Please design the left side panel of a small pallet stacker's body. It closes the side between two bulkheads and gets hit by pallets and trolleys. Measure x from the truck's middle, y back from the rear face of the front bulkhead, and z from the floor.

- Front bulkhead: reaches x = 395.
- Rear bulkhead: ends at x = 325, its rear face at y = 546.
- Skirt below: ends at z = 260. The lid starts just above z = 730. Both turn the rear corner at about 60 mm radius.
- Welded inside: a lid angle 40 wide at y = 223.5, and an upright tab from y = 361 to 367.
- Charging socket: body 34.5 mm in diameter, centre at y = 426, z = 560, with two M4 screws 52 apart, one above the other. Nobody can reach behind it with a spanner.

Indoor use and damp docks. 300 a year.

Knocks and welded joints on all sides call for plain plate, so the panel is 6.35 mm S235, laser-cut flat. Its rear corner is rolled to 60 mm outside radius to follow lid and skirt. The short return ends at x = 325, against the edge of the rear bulkhead. Rolling the corner keeps side and return in one piece, with no weld on the edge that is hit most.

The panel stands from z = 260 to 730 and starts at the front bulkhead's rear face, its outside flush with the bulkhead's end at 395.

A 35 mm hole passes the socket. The two M4 holes are tapped straight into the plate: 6.35 mm holds nine turns of thread, so no nuts are needed inside. The socket sits 60 mm ahead of where the bend begins, so its flange lies on flat plate. The lid angle and the tab need no holes; they are welded to the flat inside. After welding, the panel is painted against the damp, with its M4 threads plugged.

The model, in CadQuery:

```python
"""Left side panel. Left is -x here, and y = 0 lies 254.05 ahead of the front bulkhead's rear face."""

import cadquery as cq

T6 = 6.35
T19 = 19.05
SIDES = (1, -1)
BODY_X = 395
CORNER_R = 60
FRONT_Y, BACK_Y = 235, 800
BAY_Y = FRONT_Y + T19
SKIRT_TOP = 260
WALL_X = 325
SEAM_Z = 730
CHARGE_AT, CHARGE_D, CHARGE_SPAN = (680, 560), 35, 52  # in the left side panel


def bent_plan(x, y0, y1, x_end, r, t):
    """A plate seen from above: it runs back along x from y0, turns inward round r at y1 and ends at x_end."""
    return (
        cq.Workplane("XY", origin=(0, 0, SKIRT_TOP))
        .moveTo(x, y0)
        .lineTo(x, y1 - r)
        .tangentArcPoint((x - r, y1), relative=False)
        .lineTo(x_end, y1)
        .lineTo(x_end, y1 - t)
        .lineTo(x - r, y1 - t)
        .tangentArcPoint((x - t, y1 - r), relative=False)
        .lineTo(x - t, y0)
        .close()
    )


PANEL_BEND = (BODY_X, BAY_Y, BACK_Y, WALL_X, CORNER_R, T6)

CHARGE_SCREWS = [(CHARGE_AT[0], CHARGE_AT[1] + s * CHARGE_SPAN / 2) for s in SIDES]
CHARGE_HOLES = (
    cq.Workplane("YZ", origin=(-BODY_X, 0, 0))
    .pushPoints([CHARGE_AT])
    .circle(CHARGE_D / 2)
    .pushPoints(CHARGE_SCREWS)
    .circle(4 / 2)
    .extrude(T6)
)

result = (
    bent_plan(*PANEL_BEND)
    .extrude(SEAM_Z - SKIRT_TOP)
    .mirror("YZ")
    .cut(CHARGE_HOLES)
)
```
